In a 12 kV breaker's spring mechanism, four pairs of links join cranks on the main shaft to the rockers of three poles and to the drive lever, which makes 12,000 links a year. Each pair straddles parts 10 mm thick and runs on two 10 mm pins, 61.5 mm apart, with at least 19.1 mm of room along each pin; a crank's hub, 38 mm across, has its centre 35.5 mm from one pin. A pole's pair is pushed endwise with 3.4 kN (3100 N of contact force through rocker arms of 93 and 84 mm), and both links should share it equally over 10,000 operations.

Loaded only along the line between its pins, the link can be a flat strip with two eyes. I laser-cut it from S355 sheet and zinc-plate it, with one pattern for all eight places.

It is 4 mm thick. Two links and the 10 mm part between them, with 0.25 mm of play on each side, make 18.5 mm, which fits the 19.1 mm along the pin. Each link takes 1.7 kN and bears on its pin with 1700/(10 × 4) = 43 MPa. As a strut, 20 mm wide and 61.5 mm long, it has an Euler load of π² × 210,000 × 106.7/61.5² = 58 kN. The strip would yield before that, at 20 × 4 × 355 = 28 kN, which is still some 16 times its load.

The eyes have a radius of 10 mm. That leaves 5 mm of steel round each pin, and 6.5 mm to the crank's hub. The holes are cut small and then reamed together in a jig. If their spacing differed within a pair, one link would carry most of the load.

The model, in OpenSCAD:

```openscad
// Link.

$fn = 96;

PIN_D = 10;
LINK_L = 61.5;
LINK_T = 4;
EYE_R = 10;
eps = 0.01;

module rounds(d, centres) {
    for (c = centres)
        translate(c) circle(d = d);
}

// Eyes joined by their outer tangents.
module lobes(r, centres) {
    hull() rounds(2 * r, centres);
}

// A flat piece on z = 0, with its holes.
module link() {
    eyes = [[0, 0], [LINK_L, 0]];
    difference() {
        linear_extrude(LINK_T) lobes(EYE_R, eyes);
        translate([0, 0, -eps])
            linear_extrude(LINK_T + 2 * eps) rounds(PIN_D, eyes);
    }
}

link();
```
